An upright gearbox drives a carriage along a rack. This part joins the two and lets a fitter set the tooth backlash. Datum: the gearbox axis; x points away from the rack, y along the travel.

Requirements:
- Gearbox above: foot 90 square, pilot 80 diameter and 8 high, four 6.6 holes on a 100 circle at 45°
- Carriage below: flat, with M5 threads at x = -50 and +53, y = ±30 when in mesh, and a step 3 high along y = +45 as a guide
- Movement: at least 0.5 toward the rack and 3.5 away
- Peak tooth force: 1.65 kN across the plate, acting 41 below it
- Adjusted with a hex key while the gearbox is in place
- 300 a year

A plain plate does this, milled from 6061-T6. The bore is 80 H7, right through, with a small lead-in so the pilot finds it. Ten millimetres of thickness hides the 8 mm pilot and gives the gearbox's M6 screws a useful thread, so no nuts are needed underneath.

The plate is 90 long, the same as the gearbox, and its straight far edge runs on the carriage's step. It is 116 wide, which puts the four slots outside the gearbox where a key reaches them. Each slot is 5.5 wide with 4 mm of movement. They are placed evenly about the axis; the carriage's threads are offset by 1.5, which splits the 4 mm into 0.5 and 3.5.

Four M5 screws at 4 kN each hold 2.4 kN by friction at 0.15, above the 1.65 kN peak.

The part in CadQuery (millimetres):

```python
"""Gearbox seat."""

import math
import cadquery as cq

SIDES = (-1, 1)
CLEARANCE = {3: 3.4, 4: 4.5, 5: 5.5, 6: 6.6, 8: 9}  # ISO 273, medium
EDGE = 0.3  # broken edges of the milled plates
SEAT_W, SEAT_L, SEAT_T, SEAT_CORNER = 116, 90, 10, 1.5
SEAT_SLOTS = [(i * 51.5, j * 30) for i in SIDES for j in SIDES]
SEAT_ADJUST, SEAT_LEAD_IN = 4, 0.5
FOOT_CIRCLE = 100
PILOT_D = 80


def polar(radius, angle):
    return radius * math.cos(math.radians(angle)), radius * math.sin(math.radians(angle))


FOOT_SCREWS = [polar(FOOT_CIRCLE / 2, 45 + 90 * k) for k in range(4)]

seat = (
    cq.Workplane("XY")
    .rect(SEAT_W, SEAT_L)
    .extrude(SEAT_T)
    .edges("|Z")
    .chamfer(SEAT_CORNER)
    .faces("<Z or >Z")
    .edges()
    .chamfer(EDGE)
    .faces(">Z")
    .workplane()
    .hole(PILOT_D)  # H7, for the pilot of a size 90 gearbox
    .edges("%CIRCLE")
    .chamfer(SEAT_LEAD_IN)
    .pushPoints(FOOT_SCREWS)
    .hole(6)
    .pushPoints(SEAT_SLOTS)
    .slot2D(SEAT_ADJUST + CLEARANCE[5], CLEARANCE[5])
    .cutThruAll()
)

result = seat
```
